This part joins two parallel 3 mm steel pins, 16.9 mm apart, in the toggle of a circuit breaker: one sits in the crossbar that carries the contacts, the other is the toggle's knee. It pushes the contacts shut with up to 40 N and must turn freely on both pins at every operation. It works in a gap that narrows to about 1.3 mm between another link and the side of a slot in the crossbar; 400,000 are needed a year.

A 1.3 mm gap leaves room for a flat plate and little else. At 1 mm thick the link runs free with barely 0.3 mm to spare in all.

Thin plates in compression can buckle, so that is checked first. With 5.6 mm width and 16.9 mm between pins, the Euler load is about 3,300 N, far above 40 N. Beside a hole 2.5 mm² of steel remains, which carries 16 MPa.

The outline is a plain slot shape with round ends of 2.8 mm radius. Both holes are 3.1 mm, for 0.1 mm of play on the pins. The metal round each hole is 1.25 mm wide, more than the thickness, so it can be pierced and blanked in one die without tearing.

The steel is C45, harder than mild steel against wear in the holes, with zinc plating. The link is the same from both sides and both ends, so it cannot be fitted wrongly.

The model, in FreeCAD:

```python
"""Lower link."""

import FreeCAD as App
import Part
from FreeCAD import Vector

BAR = Vector(-9.5, 13, 0)
DRIVE = BAR + Vector(13.2, 0, 0)
KNEE = Vector(0.1, 29.5, 0)  # the toggle stands just short of straight, held there by the main springs
HOLE = 3.1
LINK_T = 1
LINK_R = 2.8


def flat(shape, t, *holes):
    """A flat blank about its middle plane, with (centre, diameter) of each hole."""
    piece = shape.translated(Vector(-t / 2, 0, 0)).extrude(Vector(t, 0, 0))
    for (y, z), d in holes:
        piece = piece.cut(Part.makeCylinder(d / 2, 2 * t, Vector(-t, y, z), Vector(1, 0, 0)))
    return piece


span = (KNEE - DRIVE).Length
blank = Part.Face(Part.Wire([
    Part.LineSegment(Vector(0, LINK_R, 0), Vector(0, LINK_R, span)).toShape(),
    Part.Arc(Vector(0, LINK_R, span), Vector(0, 0, span + LINK_R), Vector(0, -LINK_R, span)).toShape(),
    Part.LineSegment(Vector(0, -LINK_R, span), Vector(0, -LINK_R, 0)).toShape(),
    Part.Arc(Vector(0, -LINK_R, 0), Vector(0, 0, -LINK_R), Vector(0, LINK_R, 0)).toShape(),
]))

result = flat(blank, LINK_T, ((0, 0), HOLE), ((0, span), HOLE))
Part.show(result)
```
